Dusty, sometimes damp air passes from a floating brush head to a fixed dust bin at up to 4,000 Pa below the room. Please design the flexible duct between them.

Distances run forward from the front face of a fixed collar; the duct's axis is 26.5 mm above the floor. The collar is 1.8 mm thick, closes round the duct in two halves, and has an opening of 53.6 × 19.6 mm. The head's nozzle is 52 × 18 outside and ends at 12.1, with a bead 0.6 high and 1.2 long at its tip; the head's wall is at 16.1.

The head swings about a hinge at 84.6, 20 mm high: 7.5° up and 1° down. Behind the collar the bin brings a 2 mm foam ring, whose free face would stop 0.8 mm from the collar. It needs an airtight face to press on.

Room: 66 mm wide, from 12 to 56 high. Quantity: 200,000 a year.

At the top of the swing the nozzle has risen 72.5 × sin 7.5° = 9.5 mm, over about 11 mm of free length. That calls for folds and a soft, tough rubber. I choose silicone of a tear-resistant grade, as the ordinary ones tear easily, compression moulded with a 0.8 mm wall.

Two folds fill the gap. They are 6 mm deep above and 3 below. Even the shallow side has 11 + 4 × 3 = 23 mm of wall to unroll, and the path needs only √(11.3² + 9.5²) = 15 mm. So the rubber bends rather than stretches, and the head floats freely. Whether the folds hold their shape at full suction is to be tested.

With square corners on the folds' crests and roots, the flexing rubber would tear there. So each hollow corner has a radius of 0.5 mm and the corner behind it one of 1.3, which keeps the wall at 0.8. The first fold starts 0.5 mm in front of the collar, so that its radius clears the collar's square edge. The radii take about 3 of the 23 mm of wall, and the 20 left are still more than the path needs.

One end is a cuff that snaps over the nozzle's bead. The other is a neck that fills the collar, so only the folds move. Behind the collar a flange 1.4 thick and 1.6 wide takes the bin's foam and squeezes it by 0.6 mm, about a third. The collar backs the flange against that push.

The part in CadQuery (millimetres):

```python
"""Bellows. Its cuff moves with the head and its neck is held in the collar, so only the folds between them flex. The collar backs its flange, on which the bin's seal presses.
+y is forward, the floor is z = 0, and the collar's front face, from which the brief measures, is y = -27.6."""

import cadquery as cq

WALL = 2
ROLLER_Y = 12
CHAMBER_R = 21.5
THROAT_W, THROAT_Z, THROAT_H, NOZZLE_Y, NOZZLE_BEAD = 48, 26.5, 14, -15.5, (0.6, 1.2)
COLLAR_Y0, COLLAR_Y1 = -29.4, -27.6  # the collar's back and front faces; its two halves hold the bellows' neck between them
BELLOWS_T, FOLD_W, FOLD_PITCH, FOLD_DEPTHS = 0.8, 3.4, 5.8, (3, 6)  # the folds are deeper above than below
FOLD_R = 0.5  # in the folds' hollow corners; the corner behind each is larger by the wall
FLANGE_W, FLANGE_T = 1.6, 1.4  # behind the collar; it squeezes the seal on the bin by a third


def tile(w, h, at, r):
    """A rectangle about its centre."""
    return cq.Sketch().push([at]).rect(w, h).reset().vertices().fillet(r).reset()


def raised(sketch, y0, y1):
    """The sketch, drawn in (z, x), extruded from y0 to y1."""
    return cq.Workplane("ZX", origin=(0, y0, 0)).placeSketch(sketch).extrude(y1 - y0)


def throat_section(by):
    return tile(THROAT_H + 2 * by, THROAT_W + 2 * by, (THROAT_Z, 0), 3 + by)


def fold_section(by=0):
    low, high = FOLD_DEPTHS
    out = WALL + by + (low + high) / 2
    return tile(THROAT_H + 2 * out, THROAT_W + 2 * out, (THROAT_Z + (high - low) / 2, 0), 3 + out)


FOLDS = [COLLAR_Y1 + FOLD_R, COLLAR_Y1 + FOLD_R + FOLD_PITCH]  # the first one's radius clears the collar's edge
CUFF_Y, FLANGE_Y = ROLLER_Y - CHAMBER_R - WALL - 0.5, COLLAR_Y0 - FLANGE_T


def folded_tube(by=0):
    """The tube with its folds, grown by so much. The radii inside and outside share their centres, so the wall stays even."""
    tube = raised(throat_section(WALL + by), FLANGE_Y, NOZZLE_Y)
    for y in FOLDS:
        fold = raised(fold_section(by), y + BELLOWS_T - by, y + FOLD_W - BELLOWS_T + by)
        tube = tube.union(fold.faces("|Y").edges().fillet(FOLD_R + by))  # crests
    roots = [edge for face in tube.faces("|Y").vals() for wire in face.innerWires() for edge in wire.Edges()]
    return tube.newObject(roots).fillet(FOLD_R + BELLOWS_T - by)


def bellows_room():
    bead, bead_w = NOZZLE_BEAD
    return (
        folded_tube()
        .union(raised(throat_section(WALL + bead), NOZZLE_Y, NOZZLE_Y + bead_w))
        .union(raised(throat_section(WALL - 0.15), NOZZLE_Y + bead_w, CUFF_Y))
    )


t, neck = BELLOWS_T, WALL + BELLOWS_T
result = (
    folded_tube(t)
    .union(raised(throat_section(neck + NOZZLE_BEAD[0] + 0.2), NOZZLE_Y - t, CUFF_Y))
    .union(raised(throat_section(neck + FLANGE_W), FLANGE_Y, COLLAR_Y0))
    .cut(bellows_room())
)
```
